- Closes the rear of a servo housing and supports the free-turning side of its moving bracket. 1,000 a year, used in dry rooms.
- Datum: shaft axis in the seam; (across, up) seen from outside, height outwards.
- Housing 43 × 78, up 21.5 to −56.5. M3 screws at (±12.6, 17.7), (±17.7, −11.5), (±17.7, −46.7). Two 2.5 mm dowels at (±18.2, 3) stand out 3.
- Ball bearing 10 × 19 × 5 on the axis, heights 15 to 20; inner ring 12.9 outside. An M3 screw on the axis clamps it through a cap. Radial load 80 N.
- A 35 mm disc turns round the bearing from height 16.
- Inside: 28 mm motor at (−2, −35.9) reaches height 7.3; board parts between up 14 and −17.5; solder of two cable sockets at up 15.5, up to 6 either side of the middle.
- Base bracket lies on the outer face below up −48.5, but for a notch 28.2 wide about the middle, down to −56.5, with M3 screws at (±17.7, −53.3), 226 N each.

The bearing has to line up with a shaft in the neighbouring housing, so the boss is milled in one piece with the cover and two dowel holes, 2.53 mm wide, set its place. The metal is 6061-T6, anodised black.

The cover is 14 mm thick, 2 mm short of the turning disc. A 10 mm deep room clears the motor by 2.7 mm and leaves a 4 mm outer wall.

The boss has a 12.8 mm neck up to height 15, which touches only the bearing's inner ring. The 10 mm seat above it ends at 19.9, so the cap presses on the ring and not on the boss. At 80 N, 2.5 mm out from the neck, the bending stress is about 2 MPa.

Screw heads sink 3 mm into counterbores, because the base bracket overlaps the lowest pair. The bracket's threads are 7.5 mm deep. A panel on the outer face is raised by 1.6 mm.

The model, in CadQuery:

```python
"""Idler cover. Seam at z = 0, outside up; u is across and v up from the shaft, seen from outside.
Sizes ending in _H are heights from the middle of the housing, 17 below the seam."""

import cadquery as cq

CASE_DEPTH = 43             # across the shaft
CASE_TOP = 21.5             # from the shaft to the top
CASE_BOTTOM = -56.5
CASE_EDGE = 1.5
SIDE_H = 31                 # half the case along the shaft: the faces that carry the screws
SEAM_IDLE_H = 17            # seam of this cover
WALL = 4                    # outside of the rooms; 1 is left under the counterbores
PLATE_W, PLATE_TOP, PLATE_BOTTOM, PLATE_RAISED, PLATE_R = 27.6, -18, -50, 1.6, 3
CASE_SCREWS = [(u, v) for u, v in ((12.6, 17.7), (17.7, -11.5), (17.7, -46.7)) for u in (u, -u)]
MOUNT_U, MOUNT_PITCH = 17.7, 35.5
MOUNT_HOLES = [(u, 17.7 - k * MOUNT_PITCH) for k in range(3) for u in (MOUNT_U, -MOUNT_U)]
MOUNT_DEPTH = 7.5
HEAD_SINK = 3
HEAD_BORE = 6
M3_FREE = 3.4
REAR_BEARING = (10, 19, 5)           # 6800
IDLE_NECK_D, IDLE_NECK_H, IDLE_BOSS_H = 12.8, 32, 36.9
PARTS_LOW = -17.5


def plate(width, top, bottom, radius, thickness):
    """A rounded rectangle about v, from the seam up."""
    return (
        cq.Workplane("XY")
        .box(width, top - bottom, thickness, centered=(True, True, False))
        .edges("|Z")
        .fillet(radius)
        .translate((0, (top + bottom) / 2, 0))
    )


ROOM_WIDE, ROOM_NARROW, ROOM_R = 19, 14.9, 3.5
ROOM_TOP, ROOM_BOTTOM = 14, -54
ROOM_SIDE = (-19.9, -44.5)          # beside the middle screws to; beside the lowest ones from


def room(top, thickness):
    step = ROOM_WIDE - ROOM_NARROW
    past, lowest = ROOM_SIDE
    side = [
        (ROOM_NARROW, top),
        (ROOM_NARROW, past),
        (ROOM_WIDE, past - step),
        (ROOM_WIDE, lowest + step),
        (ROOM_NARROW, lowest),
        (ROOM_NARROW, ROOM_BOTTOM),
    ]
    return (
        cq.Workplane("XY")
        .polyline(side + [(-u, v) for u, v in reversed(side)])
        .close()
        .extrude(thickness)
        .edges("|Z")
        .fillet(ROOM_R)
    )


LOW_ROOM_TOP = -14
LOCATORS, LOCATOR_D, LOCATOR_L, LOCATOR_SEAT = [(18.2, 3), (-18.2, 3)], 2.5, 6, 3
LOCATOR_PLAY, LOCATOR_ROOM = 0.03, 0.5                 # in the idler cover
IDLE_T = SIDE_H - SEAM_IDLE_H
IDLE_ROOM_W = 29.8          # beside the locating pins
TAILS_W, TAILS_TOP, TAILS_T = 16, 19, 3                # over the solder of the sockets

part = plate(CASE_DEPTH, CASE_TOP, CASE_BOTTOM, CASE_EDGE, IDLE_T)
part = part.union(plate(PLATE_W, PLATE_TOP, PLATE_BOTTOM, PLATE_R, IDLE_T + PLATE_RAISED))

# boss of the idler disc
part = part.union(cq.Workplane("XY").circle(IDLE_NECK_D / 2).extrude(IDLE_NECK_H - SEAM_IDLE_H))
part = part.union(cq.Workplane("XY").circle(REAR_BEARING[0] / 2).extrude(IDLE_BOSS_H - SEAM_IDLE_H))

# room for the motor's end and the board's parts
part = part.cut(room(LOW_ROOM_TOP, IDLE_T - WALL))
part = part.cut(plate(IDLE_ROOM_W, ROOM_TOP, PARTS_LOW, ROOM_R, IDLE_T - WALL))
part = part.cut(plate(TAILS_W, TAILS_TOP, 0, ROOM_R, TAILS_T))

outside = cq.Workplane("XY", origin=(0, 0, IDLE_T))
boss_end = cq.Workplane("XY", origin=(0, 0, IDLE_BOSS_H - SEAM_IDLE_H))
part = part.copyWorkplane(outside).pushPoints(CASE_SCREWS).cboreHole(M3_FREE, HEAD_BORE, HEAD_SINK)
part = part.copyWorkplane(outside).pushPoints(MOUNT_HOLES).hole(3, MOUNT_DEPTH)
part = part.copyWorkplane(boss_end).pushPoints([(0, 0)]).hole(3)
part = part.cut(
    cq.Workplane("XY")
    .pushPoints([(-u, v) for u, v in LOCATORS])
    .circle((LOCATOR_D + LOCATOR_PLAY) / 2)
    .extrude(LOCATOR_L - LOCATOR_SEAT + LOCATOR_ROOM)
)

result = part
```
